- Insulating body of a C13 outlet, IEC 60320 sheet F, in a steel panel.
- Datum: outlet's centre on the panel's outer face; y up, z outward, mm.
- Panel: 1.2 thick, cut-out 33.2 x 25.2, next outlet 35.5 to the side. Steel between cut-outs is only 2.3 wide.
- Plug: shroud 30.5 x 22.5 round a core of 23 x 15.8 x 18. Pins 2 x 4 at (-7,2), (7,2) and earth (0,-2).
- Three spring contacts enter from behind. Each has a channel 4.6 x 9.7 from z=-19 to -26, centred at (-7,2.85), (7,1.15), (0,-2.85), and two leaves 6 wide reaching to z=-2 about the pin's axis.
- A cap closes the back at z=-27, with a 2.9 mm thread-forming screw at (0,5) reaching 7.5 deep.
- A plug pulls or pushes with up to 50 N.
- 230 V, 10 A; no finger may touch a contact.
- 160,000 needed yearly.

The body holds live metal and has to flex at its latches, so it is PA6-GF30 V0, injection moulded.

A 35.2 x 27.6 mm flange takes the plug's push on the panel's face. Two latches take the pull. They sit above and below because the steel at the sides is too narrow. Each is 8 mm wide, slit free for about 13 mm, and catches 0.7 mm of steel when centred. Snapping in strains it by about 0.6%.

The groove is 31 x 23 mm at its mouth and tapers with the draft, and still lets the shroud reach the floor. Pin slots of 2.5 x 5 mm keep fingers out. Behind them, ribs 1.2 mm wide stand between the leaves' edges and centre them on the slot.

Pockets and channel seats are cored from the back, with 0.15 mm of play round each channel. Two more 3 mm holes core out thick nylon.

The model, in CadQuery:

```python
"""Outlet body."""

import cadquery as cq

SHEET = 1.2
PLAY = 0.2
CATCH = -SHEET - 0.35  # where a latch ends: behind the thickest sheet and its powder
OUTLET_FLANGE, OUTLET_CUT = (35.2, 27.6, 2.5), (33.2, 25.2)
CORE, GROOVE, CORE_L = (23, 15.8, 5), (31, 23, 6.8), 18  # width, height, chamfer; a shroud of 30.5 x 22.5 reaches the floor
SLOT = (2.5, 5)  # for pins of 2 x 4
POLES = {"line": (-7, 2), "neutral": (7, 2), "earth": (0, -2)}
GROOVE_FLOOR = OUTLET_FLANGE[2] - CORE_L
OUTLET_BACK = -17
CORE_BACK = -27
LATCH_W, LATCH_ROOT, LATCH_SLIT, BARB = 8, -14.8, 1, 0.9
POCKET, RIB = (6.1, 7), (1.2, 6)  # ribs between the leaves' edges centre them under the slot
SEAT_PLAY, SEAT_WALL = 0.15, 1.5
CORING_AT, CORING_D = [(-5.8, -4.7), (5.8, -4.7)], 3
CAP_SCREW_AT = (0, 5)
PILOT_D = 2.5
DRAFT = 0.5
CHANNEL_W, CHANNEL_OPEN, CHANNEL_WEB = 4.6, 4, 5.7  # its width, and its open side and its web from the pin's axis
CHANNEL_FRONT = -19
CONTACTS = {
    pole: cq.Location((*POLES[pole], 0), (0, 0, 1), turn)
    for pole, turn in (("line", 0), ("neutral", 180), ("earth", 180))
}


def grown(size, by):
    return size[0] + 2 * by, size[1] + 2 * by


def keyed_outline(width, height, key):
    """The C13 outline, with its two chamfers on the earth's side."""
    return (
        cq.Sketch()
        .rect(width, height)
        .vertices("<Y")
        .chamfer(key)
        .reset()
        .vertices("not >Y")
        .fillet(1.5)
        .reset()
        .vertices(">Y")
        .fillet(3)
        .reset()
    )


def keyed_block(outline, z, length):
    """A drafted block on the C13 outline, from z."""
    return cq.Workplane(origin=(0, 0, z)).placeSketch(keyed_outline(*outline)).extrude(length, taper=DRAFT)


def make_groove():
    """The room for a plug's shroud."""
    return (
        keyed_block(GROOVE, OUTLET_FLANGE[2], -CORE_L)
        .cut(keyed_block(CORE, GROOVE_FLOOR, CORE_L))
        .faces("<Z")
        .edges()
        .fillet(0.5)
    )


def channel_blocks(margin, z, length):
    """Drafted blocks around the three channels, from z."""
    size = grown((CHANNEL_W, CHANNEL_WEB + CHANNEL_OPEN), margin)
    block = (
        cq.Workplane(origin=(0, (CHANNEL_WEB - CHANNEL_OPEN) / 2, z))
        .placeSketch(cq.Sketch().rect(*size).vertices().fillet(margin + 0.2).reset())
        .extrude(length, taper=DRAFT)
    )
    return [cq.Workplane(obj=block.val().moved(place)) for place in CONTACTS.values()]


poles = list(POLES.values())
shell = grown(OUTLET_CUT, -PLAY)
body = (
    cq.Workplane()
    .box(*OUTLET_FLANGE, centered=(True, True, False))
    .edges("|Z")
    .fillet(1.2)
    .faces(">Z")
    .edges()
    .fillet(0.4)
)
body = body.union(keyed_block((*shell, GROOVE[2]), 0, OUTLET_BACK))
body = body.union(keyed_block(CORE, OUTLET_BACK, CORE_BACK - OUTLET_BACK))
for block in channel_blocks(SEAT_WALL, OUTLET_BACK, CORE_BACK - OUTLET_BACK):
    body = body.union(block)
body = body.cut(make_groove())

# pockets for the leaves, coring and the screw's pilot
back = cq.Workplane(origin=(0, 0, CORE_BACK))
pocket_outlines = cq.Sketch().push(poles).rect(*POCKET).reset().vertices().fillet(0.4).reset()
body = body.cut(back.placeSketch(pocket_outlines).extrude(-CORE_BACK, taper=DRAFT))
body = body.cut(back.pushPoints(CORING_AT).circle(CORING_D / 2).extrude(-CORE_BACK, taper=DRAFT))
body = body.cut(back.pushPoints([CAP_SCREW_AT]).circle(PILOT_D / 2).extrude(-CORE_BACK, taper=DRAFT))

# seats for the channels
for seat in channel_blocks(SEAT_PLAY, CORE_BACK, CHANNEL_FRONT - CORE_BACK + 0.1):
    body = body.cut(seat)

# ribs
rib_y = (POCKET[1] + SLOT[1]) / 4
ribs = (
    cq.Workplane()
    .pushPoints([(x, y + s * rib_y) for x, y in poles for s in (-1, 1)])
    .rect(RIB[0], (POCKET[1] - SLOT[1]) / 2)
    .extrude(-RIB[1], taper=DRAFT)
)
body = body.union(ribs)
body = body.cut(cq.Workplane().pushPoints(poles).rect(*SLOT).extrude(OUTLET_FLANGE[2]))

for s in (-1, 1):  # a latch above and below, slit free of the wall
    inner, outer = LATCH_W / 2, LATCH_W / 2 + LATCH_SLIT
    slit = (
        cq.Workplane("XZ", origin=(0, s * (CORE[1] / 2 + 1), 0))
        .polyline([
            (-outer, LATCH_ROOT), (-outer, 0), (outer, 0), (outer, LATCH_ROOT),
            (inner, LATCH_ROOT), (inner, CATCH), (-inner, CATCH), (-inner, LATCH_ROOT),
        ])
        .close()
        .extrude(-s * 5)
    )
    y = shell[1] / 2
    barb = (
        cq.Workplane("YZ")
        .polyline([(s * u, v) for u, v in [(y - 0.4, CATCH), (y - 0.4, -8), (y + BARB, CATCH - 0.6), (y + BARB, CATCH)]])
        .close()
        .extrude(LATCH_W / 2, both=True)
    )
    body = body.cut(slit).union(barb)

result = body
```
